The robot's torso is stacked from three shells. Yours is the middle one, which carries keypad and speaker. Datum: torso centre at the lower seam; z up, front is −y.

- Lower shell: 106 × 78.8, corners R14, at z 0. Upper shell: 105.4 × 78.2, at z 27.5. Each has a rebate 1.25 in from its edge and 1.7 deep; the upper has none at y −5.5 to 13.5. Four screws inside hold the shells together, with the band between them.
- Keypad, lowered in from above: 80.4 wide, filling the front. Its ears reach x ±43.2, from y −35.8 to −32.8 and z 5.5 to 21.5. A key may be pushed with 50 N. Each shell has two ribs, at x ±28.5, that stand 0.1 behind the edge of the keypad's board.
- Speaker, also from above: 28 across, rim 2.4 thick, centre at z 14, facing the back wall. A tie in the upper shell ends 0.2 above it and keeps it down.
- Through the back: USB socket 8.94 × 3.26, x −25, bottom at z −0.4, on a tongue of its board 11 wide that reaches y 38.2 at z −2 to −0.4; switch knob 3.8 square, 2.4 sideways travel, centre x 25, z 2.75; lamp 3 across, x −35, z 1.6.

100,000 a year.

Keypad and speaker enter from above, so I let the mould open that way too. The band is one ABS moulding, left open at the front for the keypad.

Its wall is 2.2 to 2.7 mm thick. That is more than a plain shell needs, but a lip 1.5 high has to stand inside both neighbours' rebates and still have some thickness. The upper lip stops at the shoulders, where there is no rebate.

The ears slide into grooves 3.2 wide, and a 1.6 mm rib behind each shares the push on the keys with the shells' four ribs behind the keypad's board. Alone, it would be loaded to about the yield of ABS by 50 N on an outer key. The speaker stands on two ledges at z 4, held to the back wall by side lips. Grooves and cradle begin at that level, where the inside of the mould parts, so they draw straight up.

Openings for socket, switch and lamp run out at the lower edge and need no slide. The grille does: 19 holes of 1.8 mm, 3.8 apart, go through the back wall, and one slide draws their pins.

The part in CadQuery (millimetres):

```python
"""Torso band. Open at the front, where the keypad's ears slide into its grooves."""

import math
import cadquery as cq

DRAFT = 0.6
SLOPE = math.tan(math.radians(DRAFT))
WALL = 1.6
GAP = 0.15  # between mouldings that are put together
TORSO_X, TORSO_Y, TORSO_R = 53, 39.4, 14
WAIST_Z = 60
CHEST_Z = 87.5
BAND_H = CHEST_Z - WAIST_Z
BAND_LEAN = BAND_H * SLOPE
LIP_H, LIP_IN, BAND_WALL, BAND_PARTING = 1.5, 1.3, 2.75, 4
SPEAKER_D = 28
SPEAKER_RIM = 2.4
SPEAKER_Y, SPEAKER_Z = TORSO_Y - BAND_WALL - 0.1, WAIST_Z + BAND_PARTING + 10
GRILLE_HOLE, GRILLE_PITCH = 1.8, 3.8
BOARD_T = 1.6
POWER_Z = 58
USB = (8.94, 6.8, 3.26)
USB_X = -25
SWITCH = (12.7, 6.6, 6.3)
SWITCH_X = 25
SWITCH_KNOB = 3.8
SWITCH_TRAVEL = 2.4
LAMP_D = 3
LAMP_X = -35
LAMP_RISE = 2
KEYPAD_Y = -42.2
RIM_W = 80.4
RIM_DEPTH = 7.9
EAR_T = 1.5
EAR_X = 43.2
SHOULDER_X = 60
SHOULDER_Y = 4
SHOULDER = (-9.5, 9.5, -14.5, 11)


def slab(x0, x1, y0, y1, start, end, taper=0):
    """A block along z; it narrows by the taper from start to end."""
    return (
        cq.Workplane("XY", origin=((x0 + x1) / 2, (y0 + y1) / 2, start))
        .rect(x1 - x0, y1 - y0)
        .extrude(end - start, taper=taper)
    )


def torso(inset, start, end, taper):
    plan = (
        cq.Sketch()
        .rect(2 * (TORSO_X - inset), 2 * (TORSO_Y - inset))
        .vertices()
        .fillet(TORSO_R - inset)
    )
    return cq.Workplane("XY", origin=(0, 0, start)).placeSketch(plan).extrude(end - start, taper=taper)


GRILLE = [
    (GRILLE_PITCH * (k + row / 2), SPEAKER_Z - WAIST_Z + GRILLE_PITCH * row * math.sqrt(0.75))
    for row in range(-2, 3)
    for k in range(-2, 3)
    if abs(k + row) < 3
]
SWITCH_SLOT_W = SWITCH_KNOB + SWITCH_TRAVEL + 0.6
SWITCH_SLOT_TOP = POWER_Z + BOARD_T + (SWITCH[2] + SWITCH_KNOB) / 2 + 0.3 - WAIST_Z
SWITCH_SLOT = [
    (SWITCH_X + s * (SWITCH_SLOT_W / 2 + lean), z)
    for s, lean, z in ((-1, 0.4, -LIP_H), (1, 0.4, -LIP_H), (1, 0, SWITCH_SLOT_TOP), (-1, 0, SWITCH_SLOT_TOP))
]
LAMP_Z = POWER_Z + BOARD_T + LAMP_RISE


def shoulder_sills(play=0):
    """Under the shoulders the band's lip stops, and the top's whole wall stands on the band."""
    half = (SHOULDER[1] - SHOULDER[0]) / 2 + play
    return slab(-SHOULDER_X, SHOULDER_X, SHOULDER_Y - half, SHOULDER_Y + half, BAND_H, BAND_H + LIP_H, -2)


groove_front, groove_back = KEYPAD_Y + RIM_DEPTH - EAR_T - 0.1, KEYPAD_Y + RIM_DEPTH + EAR_T + 0.1
rib_x = RIM_W / 2 + 0.6
speaker_x = SPEAKER_D / 2 + 1.55
speaker_front, speaker_back = SPEAKER_Y - SPEAKER_RIM - 1.55, SPEAKER_Y - SPEAKER_RIM - GAP
rib_span = (BAND_PARTING, BAND_H - 5, DRAFT)
sill_span = (BAND_PARTING, BAND_PARTING - WALL)
ribs = (
    slab(rib_x, EAR_X + 2, -TORSO_Y, groove_front, *rib_span)
    .union(slab(rib_x, TORSO_X, groove_back, groove_back + 1.6, *rib_span))
    .union(slab(SPEAKER_D / 2 + GAP, speaker_x, speaker_front, TORSO_Y, *rib_span))
    .union(slab(SPEAKER_D / 2 - 3.5, speaker_x, speaker_front, speaker_back, *rib_span))
    .union(slab(9.8, speaker_x, speaker_front, TORSO_Y, *sill_span))
    .union(slab(rib_x, TORSO_X, -TORSO_Y, groove_back + 1.6, *sill_span))
)

room = (
    torso(BAND_WALL, BAND_PARTING, BAND_H + LIP_H, -DRAFT)
    .union(torso(BAND_WALL, BAND_PARTING, -LIP_H, -DRAFT))
    .cut(ribs)
    .cut(ribs.mirror("YZ"))
)

mouth = [(RIM_W / 2 + 0.1 + SLOPE * abs(z - BAND_PARTING), z) for z in (-2 * LIP_H, BAND_PARTING, BAND_H + 2 * LIP_H)]
mouth_cut = (
    cq.Workplane("XZ")
    .polyline(mouth + [(-x, z) for x, z in mouth[::-1]])
    .close()
    .extrude(TORSO_Y + 1)
)

back = (TORSO_Y - 3, TORSO_Y + 1)
usb_shell = slab(USB_X - 6.3, USB_X + 6.3, *back, -LIP_H, 0)
usb_notch = slab(
    USB_X - USB[0] / 2 - 0.25,
    USB_X + USB[0] / 2 + 0.25,
    *back,
    POWER_Z + BOARD_T - WAIST_Z - 0.2,
    POWER_Z + BOARD_T + USB[2] - WAIST_Z + 0.25,
)
switch_slot = cq.Workplane("XZ", origin=(0, TORSO_Y + 1, 0)).polyline(SWITCH_SLOT).close().extrude(4)
lamp_notch = (
    slab(
        LAMP_X - LAMP_D / 2 - GAP,
        LAMP_X + LAMP_D / 2 + GAP,
        *back,
        -3 * LIP_H,
        LAMP_Z + LAMP_D / 2 + GAP - WAIST_Z,
    )
    .edges("|Y")
    .fillet(LAMP_D / 2)
)
grille = cq.Workplane("XZ", origin=(0, TORSO_Y + 1, 0)).pushPoints(GRILLE).circle(GRILLE_HOLE / 2).extrude(4)

band = (
    torso(0, 0, BAND_H, DRAFT)
    .faces("<Z or >Z")
    .edges()
    .chamfer(0.3)
    .union(torso(LIP_IN + 0.05, 0, -LIP_H, 2))
    .union(torso(LIP_IN + 0.05 + BAND_LEAN, BAND_H, BAND_H + LIP_H, 2))
    .cut(shoulder_sills(GAP))
    .cut(room)
    .cut(mouth_cut)
    .cut(usb_shell)
    .cut(usb_notch)
    .cut(switch_slot)
    .cut(lamp_notch)
    .cut(grille)
)

result = band
```
